Design the bottom plate of the column that carries a palletizing robot. All positions are from the column's axis.

- Above: a steel tube, 200 outside with an 8 mm wall, and four 10 mm thick gussets on the x and y axes that reach 155 out.
- Below: a flat deck with M16 threads under it at (±135, ±70) and (±70, ±135).
- Two 10 mm dowels at (-135, -135) and (135, 135) set the column's place. They must stay in this plate when the column is lifted off.
- Sheet covers stand 173 either side in y, inside face.
- Peak tilting moment 1,050 Nm, reversing with every carton.
- The column may come off for transport and must return to its taught position.
- 200 a year.

The plate must spread a tube's bending into eight screws without flexing. I cut it by laser from 20 mm S235, which welds well to tube and gussets.

A 320 mm square leaves 25 mm from the outer screws to the edge, holds the gussets' ends with 5 mm to spare, and stays 13 mm inside the covers. The screws lie between the gussets and about 40 mm clear of the tube, head to wall, so a key reaches them.

With the group turning about its centre, an outer screw takes 1,050,000 x 135 / 92,500 = 1.5 kN. An M16 holds many times that, so the joint stays shut as the load reverses.

The screw holes are 17.5 mm and locate nothing. The dowel holes do, and are reamed after welding to 9.98 mm, so the pins press in and stay. There is a 60 mm hole in the middle.

The screws and the two dowels match again after half a turn. With them alone the column could go back on facing the wrong way, and the arm would run its taught moves on the opposite side. So a third pin, 10 x 40, presses into a like hole at (-135, 135) and stands 20 mm out below. Whichever way the column is turned, one of the three pins then meets solid deck at (135, -135), and the plate can't seat. I ask the deck's designer for a 12 mm hole at (-135, 135), through the deck and the steel under it. The third pin has 1 mm of play all round there, and leaves the locating to the two dowels.

The part in build123d (millimetres):

```python
"""Column base."""

from build123d import *

CLEAR = {3: 3.4, 4: 4.5, 5: 5.5, 6: 6.6, 8: 9, 10: 11, 16: 17.5}
DOWEL_PRESS = 0.02  # the seat of an ISO 2338 m6 dowel is reamed this much under size where nothing else keeps the dowel in
COLUMN_BASE = 320
COLUMN_T = 20
COLUMN_PINS = [(i * 135, i * 135) for i in (-1, 1)]
COLUMN_KEY = (-135, 135)  # a third pin, loose in the deck, lets the column seat only one way round
COLUMN_PIN = 10
COLUMN_BOLTS = [(i * a, j * b) for a, b in ((135, 70), (70, 135)) for i in (-1, 1) for j in (-1, 1)]
TOP = (Align.CENTER, Align.CENTER, Align.MAX)


def drilled(places, diameter, depth, above=0):
    """Holes that go down from each place; above clears a curved face."""
    with Locations(*[p * Pos(0, 0, above) for p in places]):
        Cylinder(diameter / 2, depth + above, align=TOP, mode=Mode.SUBTRACT)


def rounded(length, width, radius, plane=Plane.XY, at=((0, 0),)):
    with BuildSketch(plane) as sketch:
        with Locations(*at):
            RectangleRounded(length, width, radius)
    return sketch.sketch


with BuildPart() as plate:
    extrude(rounded(COLUMN_BASE, COLUMN_BASE, 10), COLUMN_T)
    drilled([Pos(*p, COLUMN_T) for p in COLUMN_BOLTS], CLEAR[16], COLUMN_T)
    drilled([Pos(*p, COLUMN_T) for p in [*COLUMN_PINS, COLUMN_KEY]], COLUMN_PIN - DOWEL_PRESS, COLUMN_T)
    Hole(30)

result = plate.part
```
